A fixed cable tube runs through the middle of a belt-driven reducer and also gives an absolute encoder its reference angle. Something must hold its free end still over the spinning pulley. The belt must come off without disturbing that angle.

Datum: the reducer housing's flange face, on the axis; x points to the motor.

- Tube: 20 mm, with a flange face 41 mm up and three M3 threads in it on a 30 circle, at 60°, 180° and 300° from x.
- Pulley: 81.3 mm across, its top 35.5 mm up.
- Belt: runs off toward +x. At x = 54 its teeth are about 30 mm either side of the axis.
- Housing flange: 115 mm across and 7 mm thick, with M5 screw heads, 8.5 × 5, at radius 50, every 30° from 15°.
- Electronics begin 90 mm up.

Cable drag is about 0.1 N m. We need 50 a year.

A bridge with a foot on each side would trap the belt. This one has a single leg, and it stands inside the belt's loop, so the belt, once it is slackened and the tube's cables are disconnected, lifts off over the top with the bridge still bolted down.

The leg fills the room there: 42 to 54 mm from the axis and 56 mm wide. That leaves 1.4 mm to the pulley and about 2 mm to the belt's teeth. Two notches 6 mm high clear the M5 heads under it.

A 4 mm arm reaches over the pulley with 5.5 mm of air and takes the tube in a 20 mm hole, with three countersunk M3 screws.

The load is small but the angle matters. Two 4 mm dowels, 46 mm apart, fix it, and one M4 screw in a deep counterbore only holds the leg down. The part is milled from 6061-T6 bar in two set-ups, as one piece with no joint to shift.

CAD program (FreeCAD, mm):

```python
"""Tube bridge, drawn with the housing's flange face at z = 68. Holds the cable tube still. Its one leg stands inside the belt's loop, so that a belt is changed with the encoder's zero untouched."""

import math
import FreeCAD as App
import Part
from FreeCAD import Vector

LEAD_IN = 0.5  # chamfer on the mouths of seats
CLEARANCE = {2.5: 2.9, 3: 3.4, 4: 4.5, 5: 5.5, 6: 6.6, 8: 9, 10: 11, 16: 17.5}
CAP_HEAD = {2.5: 4.5, 3: 5.5, 4: 7, 5: 8.5, 6: 10, 8: 13, 10: 16, 16: 24}
SUNK_HEAD = 2.24  # ISO 10642 head, in thread diameters


def circle_of(count, diameter, first=None):
    """Points on a bolt circle; the first lies half a step from +x unless its angle is given."""
    first = 180 / count if first is None else first
    return [polar(diameter / 2, first + k * 360 / count) for k in range(count)]


def polar(radius, angle):
    return radius * math.cos(math.radians(angle)), radius * math.sin(math.radians(angle))


WAY_D = 20
INPUT_FLANGE = 68
BRIDGE_UNDER = 109
BRIDGE_TOP = 113
BRIDGE_SEAT = 92
WAY_SCREWS = circle_of(3, 30)
BRIDGE_LEG, BRIDGE_SCREWS, BRIDGE_DOWELS, BRIDGE_DOWEL_D, BRIDGE_DOWEL_L = (42, 54, 28), [(48, 0)], [(47, -23), (47, 23)], 4, 10  # leg: x from, x to, half width
UP, DOWN = Vector(0, 0, 1), Vector(0, 0, -1)


def outline(level, *corners):
    """A face at height level through corners (u, v) or (u, v, radius)."""
    points, edges, ends = [Vector(c[0], c[1], level) for c in corners], [], []
    for k, point in enumerate(points):
        a = (points[k - 1] - point).normalize()
        b = (points[(k + 1) % len(points)] - point).normalize()
        radius, half = corners[k][2] if len(corners[k]) > 2 else 0, math.acos(a.dot(b)) / 2
        setback = radius / math.tan(half)
        middle = point + (a + b).normalize() * (radius * (1 / math.sin(half) - 1))
        ends.append((point + a * setback, middle, point + b * setback))
    for k, (start, middle, end) in enumerate(ends):
        before = ends[k - 1][2]
        if (start - before).Length > 1e-6:
            edges.append(Part.makeLine(before, start))
        if (end - start).Length > 1e-6:
            edges.append(Part.Arc(start, middle, end).toShape())
    return Part.Face(Part.Wire(edges))


def drilled(places, d, depth):
    return [Part.makeCylinder(d / 2, depth, Vector(x, y, BRIDGE_TOP), DOWN) for x, y in places]


def seated(places, d, depth):
    """A bore for a pilot, dowel or bearing, with its lead-in."""
    cutters = []
    for x, y in places:
        mouth = Vector(x, y, INPUT_FLANGE)
        cutters.append(Part.makeCone(d / 2 + LEAD_IN, d / 2, LEAD_IN, mouth, UP))
        cutters.append(Part.makeCylinder(d / 2, depth, mouth, UP))
    return cutters


def cleared(places, d, depth, head_depth):
    """A clearance hole, counterbored for a socket head."""
    return drilled(places, CAP_HEAD[d] + 1, head_depth) + drilled(places, CLEARANCE[d], depth)


def sunk(places, d, depth):
    rim, hole = SUNK_HEAD * d / 2, CLEARANCE[d] / 2
    heads = [Part.makeCone(rim, hole, rim - hole, Vector(x, y, BRIDGE_TOP), DOWN) for x, y in places]
    return heads + drilled(places, CLEARANCE[d], depth)


near, far, half = BRIDGE_LEG
leg = outline(INPUT_FLANGE, (near, -half, 2), (far, -half, 2), (far, half, 2), (near, half, 2))
arm = outline(
    BRIDGE_UNDER,
    (-21, -21, 21),
    (near, -21, 4.2),
    (near, -half, 2),
    (far, -half, 2),
    (far, half, 2),
    (near, half, 2),
    (near, 21, 4.2),
    (-21, 21, 21),
)
bridge = leg.extrude(Vector(0, 0, BRIDGE_UNDER - INPUT_FLANGE))
bridge = bridge.fuse(arm.extrude(Vector(0, 0, BRIDGE_TOP - BRIDGE_UNDER))).removeSplitter()

cutters = [Part.makeBox(far - near + 2, 10, 6, Vector(near - 1, y, INPUT_FLANGE)) for y in (-18, 8)]  # over two of the flange's M5 heads
cutters += drilled([(0, 0)], WAY_D, BRIDGE_TOP - BRIDGE_UNDER)
cutters += sunk(WAY_SCREWS, 3, BRIDGE_TOP - BRIDGE_UNDER)
cutters += cleared(BRIDGE_SCREWS, 4, BRIDGE_TOP - INPUT_FLANGE, head_depth=BRIDGE_TOP - BRIDGE_SEAT)
cutters += seated(BRIDGE_DOWELS, BRIDGE_DOWEL_D + 0.02, BRIDGE_DOWEL_L / 2 + 1)
for cutter in cutters:
    bridge = bridge.cut(cutter)

result = bridge.removeSplitter()
Part.show(result)
```
